A robot's shoulder joint has a hollow drive line, and this rotating part links motor, gear and brake at up to 2,270 rpm, with 3.1 N m at peak and 200 N of thrust. From its front end it carries a wave generator (bore 23 mm with a flat, 0 to 14 mm), a seal lip at 15 to 19, a 25 mm bearing at 20 to 27, a rotor of 51 mm bore at 28 to 51, a second 25 mm bearing at 55.5 to 62.5 that takes the thrust, and a brake hub (bore 23 mm with a flat) up to 76. The rear end, at 80.5 mm, holds an 18 x 4 mm bearing inside and a 22 mm encoder ring outside, and a 12 mm tube that turns only with the joint's output runs through the middle; 200 a year.

The stations fix the order, and the work left is to hold each piece axially and keep the shaft hollow. Stress hardly matters: 3.1 N m give about 2 MPa at the generator's seat. 42CrMo4 is chosen because it can be hardened under the seal lip, where plain steel would wear a groove.

- The bore is 16.5 mm, clear of the 12 mm tube.
- The generator's seat is 23.03 mm, a press fit, with a flat 0.54 mm deep as positive drive.
- The rotor is bonded on a 51 mm drum against a shoulder.
- A 27.6 mm collar and the brake's hub shut in the rear bearing's inner ring. A snap ring in a 21.2 mm groove stops the hub.
- The rear end's wall is only 2 mm, and 1.6 mm under the snap ring's groove, so small bearing and encoder ring are set with retaining compound. A press fit would squeeze the bearing.

The shaft is turned, the flats milled, the seal's track induction-hardened to 52 HRC, 0.6 mm deep, and then journals, press seat and the brake hub's seat ground. The solid drum costs some inertia but is simple to turn.

CAD program (build123d, mm):

```python
"""Shoulder motor shaft. Hollow. Flats drive the wave generator, which is pressed on, and the brake's hub, which slides on. The rotor is bonded against a shoulder.
The rear bearing's inner ring lies between a collar and that hub, with a snap ring behind. Nothing is pressed in or on the thin end:
the tube's bearing and the encoder ring are set with retaining compound, so that the bearing keeps its play. The seal's track is hardened.
z counts from the joint's output face, so the shaft's front end lies at z = 38."""

import math
from collections import namedtuple
from dataclasses import dataclass
from build123d import *

PLAY = 0.025  # a side, on bonded seats and at the driving flats; half of it at the brake's hub and the tube's bearing
SNUG = 0.005  # a side, where bearings are pressed on steel, k5
GRIP = 0.015  # a side, where the wave generator is pressed on
EDGE = 0.4  # the usual lead-in on a turned edge


@dataclass(eq=False)
class Drive:
    """One size of joint cartridge. z runs from the output face to the board; the plugs lie toward +x."""

    name: str
    bolts: int  # into each of the two links
    bolt: float
    bolt_r: float
    flange_r: float
    body_r: float
    rim: float  # thickness of the sensor's rim
    clamp: float  # of the outer clamp ring
    flange: float  # of the housing's flange
    link_flange: float  # of a pitch link under its screws
    face: float  # where the sensor's gauged face lies
    web: tuple  # its shear web: inner radius, outer radius, thickness
    roller: tuple  # crossed roller bearing: bore, outside, width
    inner_clamp: tuple  # thickness, screw, its length
    gear: int  # frame size of the strain wave set
    gear_average: float  # N m that it bears on average
    efficiency: float
    spline: tuple  # outside, width, bolt circle, screw length
    cup: tuple  # length, boss, bore, bolt circle, boss thickness, screw, its length
    hub: float  # bore of the wave generator and of the brake's hub
    neck: float  # from the gear to the front motor bearing
    motor: tuple  # outside, stack, end winding, stator bore, rotor bore
    motor_rating: tuple  # N m all day, A for that, rpm without load
    ball: tuple  # motor bearings: name, bore, outside, width
    seal: tuple  # on the shaft: outside, width
    tube: tuple  # outside, wall
    tube_ball: tuple  # name, outside, width
    shield: float  # thickness of the end shield
    brake: tuple  # outside, length, screw circle radius, screw, its length, N m
    post_r: float  # circle of the board's spacers
    screws: dict  # lengths
    grams: dict

    def __post_init__(self):
        self.clamp_z = self.rim + 0.5
        self.roller_z = self.clamp_z + self.clamp
        self.roller_end = self.roller_z + self.roller[2]
        self.seat = self.roller_z + self.flange
        shoulder = round(0.6 * self.roller[2]) / 2
        self.lip_r = self.roller[0] / 2 + shoulder  # the output seal runs on it
        self.throat_r = self.roller[1] / 2 - shoulder
        self.pitch_r = self.gear * 1.27
        self.cup_room_r = round(self.pitch_r + 0.8, 1)
        self.inner_screw_r = round((self.cup_room_r + self.roller[0] / 2) / 2, 1)
        self.spline_z = self.roller_end + self.inner_clamp[0] + 1 + self.bolt
        self.spline_end = self.spline_z + self.spline[1]
        self.cup_z = self.spline_end - self.cup[0]
        self.hub_z = self.cup_z - SHIM
        self.ring_end = self.spline_z + self.spline[3] + 0.5  # the gear housing ends just behind the tips of the spline's screws
        self.spigot_r = self.spline[2] / 2 - self.bolt
        self.seal_z = self.spline_end + 1
        self.ball_z = self.spline_end + self.neck
        self.spring_z = self.ball_z - SPRING_ROOM
        self.stack_z = self.ball_z + self.ball[3] + 1
        self.stack_end = self.stack_z + self.motor[1]
        self.shield_z = self.stack_end + self.motor[2] + 1
        self.can_r = self.motor[0] / 2 + 5
        self.can_end = self.shield_z + SPIGOT
        self.brake_z = self.shield_z + self.shield
        self.rear_ball_z = self.brake_z - self.ball[3]
        self.brake_end = self.brake_z + self.brake[1]
        self.shaft_r = self.ball[1] / 2
        self.collar_r = self.shaft_r + 1.3  # bears on an inner ring only
        self.hub_r = self.hub / 2
        self.end_r = self.hub_r - FLAT  # the shaft's end is round, and lies under the flat
        self.shaft_end = self.brake_end
        self.sleeve_z = self.shaft_end - self.tube_ball[2] + 1  # the motor's encoder ring begins
        self.clip_z = self.sleeve_z - CLIP_T - 0.3  # the brake's hub ends at a snap ring
        self.board_z = self.brake_end + 7
        self.track_z = self.board_z - READ_HEAD_H - READ_GAP
        self.pin = (self.bolt + 1, 2 * self.bolt + 2)  # dowels: diameter, length
        self.pin_out = min(self.pin[0], 5)
        self.lead_r = self.brake[0] / 2 + 3
        self.notch_r = max(self.lead_r, TRACKS["motor"][2] + 5)  # the board's notches keep the leads off the motor's ring
        self.keeper = 3 if self.bolt > 3 else 2.5


SHIM = 1
SPIGOT = 2
FLAT = 0.5
SPRING_ROOM = 1
CLIP_T, CLIP = 1.2, {15: (14.4, 1.5), 22: (21.2, 1.75)}  # snap rings SW, by their shafts: diameter of the groove, radial width
TRACKS = dict(output=(1.28, (13.04, 9.44), 14.5), motor=(2, (20.37, 16.37), 21.8))
READ_HEAD_H = 2.9
READ_GAP = 0.4
SHOULDER = Drive(
    "Shoulder", bolts=8, bolt=5, bolt_r=68.5, flange_r=75, body_r=59, rim=11, clamp=8.5, flange=14, link_flange=8, face=4.5, web=(28, 38, 1),
    roller=(100, 116, 8), inner_clamp=(4, 4, 25), gear=32, gear_average=216, efficiency=0.65, spline=(110, 14, 100, 25), cup=(37.8, 52, 26, 40, 7, 8, 16),
    hub=23, neck=6, motor=(85, 23, 5.5, 63, 51), motor_rating=(2.4, 11.4, 2650), ball=("6805", 25, 37, 7), seal=(32, 4), tube=(12, 1),
    tube_ball=("6701-2RS", 18, 4), shield=5, brake=(56, 18, 24, 2.5, 20, 2.4), post_r=32.5, screws=dict(keeper=16, pitch=30, roll=25, output=16, board=30),
    grams=dict(spline=445, cup=178, generator=240, stator=460, rotor=191, roller=140, brake=290, tube_ball=3))
Turning = namedtuple("Turning", "outside inside")


def stepped(start, outside, inside, edge=EDGE):
    """A turned section from its steps, each (radius, where it ends), with every standing edge chamfered."""
    chains = []
    for steps, way in ((outside, 1), (inside, -1)):
        points, z0 = [], start
        for k, (r, z1) in enumerate(steps):
            before = edge if k == 0 else min(edge, way * (r - steps[k - 1][0]))
            after = edge if k == len(steps) - 1 else min(edge, way * (r - steps[k + 1][0]))
            points += [(r - way * before, z0), (r, z0 + before)] if before > 0 else [(r, z0)]
            points += [(r, z1 - after), (r - way * after, z1)] if after > 0 else [(r, z1)]
            z0 = z1
        chains.append([p for p, q in zip(points, [None] + points) if q is None or math.dist(p, q) > 1e-6])
    return Turning(*chains)


def turn(section, mode=Mode.ADD):
    """Revolves a section into the part that is being built."""
    revolve(Face(Wire.make_polygon([(r, 0, z) for r, z in section.outside + section.inside[::-1]])), Axis.Z, mode=mode)


def ring(bore_r, r, z0, z1, edge=0.3):
    with BuildPart() as part:
        turn(stepped(z0, [(r, z1)], [(bore_r, z1)], edge))
    return part.part


def shaft_section(j, stock=0.0):
    """stock: left on the seats and journals for grinding."""
    journal_r, bearing_r = j.shaft_r + SNUG + stock, j.tube_ball[1] / 2
    (_, front_end, front_r), (rear_z, rear_end, rear_r) = shaft_seats(j)
    outside = [(front_r + stock, front_end), (journal_r, j.stack_z - 1), (j.collar_r, j.stack_z), (j.motor[4] / 2 - PLAY, j.stack_end),
               (j.motor[4] / 2 + 1, j.stack_end + 1), (j.collar_r, j.rear_ball_z), (journal_r, rear_z), (rear_r + stock, rear_end), (j.end_r - PLAY, j.shaft_end)]
    inside = [(bearing_r - 0.75, j.shaft_end - j.tube_ball[2]), (bearing_r + PLAY / 2, j.shaft_end)]
    return stepped(j.spline_z, outside, inside, 0.25)


def shaft_seats(j):
    """For the wave generator and for the brake's hub: from, to, radius."""
    return [(j.spline_z, j.spline_end, j.hub_r + GRIP), (j.brake_z - 0.3, j.clip_z, j.hub_r - PLAY / 2)]


def clip_groove(j):
    """Radius, from, to."""
    return CLIP[2 * j.end_r][0] / 2, j.clip_z, j.clip_z + CLIP_T + 0.1


def driving_flat(r, z0, z1, mode):
    """Takes a flat off the shaft that is being built, or adds one to a hub's bore."""
    with Locations((r - FLAT, 0, z0)):
        Box(2 * FLAT, 0.8 * r, z1 - z0, align=(Align.MIN, Align.CENTER, Align.MIN), mode=mode)


j = SHOULDER

groove_r, *groove = clip_groove(j)
with BuildPart() as shaft:
    turn(shaft_section(j))
    add(ring(groove_r, j.shaft_r, *groove, edge=0), mode=Mode.SUBTRACT)
    for z0, z1, _ in shaft_seats(j):
        driving_flat(j.hub_r - PLAY, z0, z1, Mode.SUBTRACT)

result = shaft.part
```
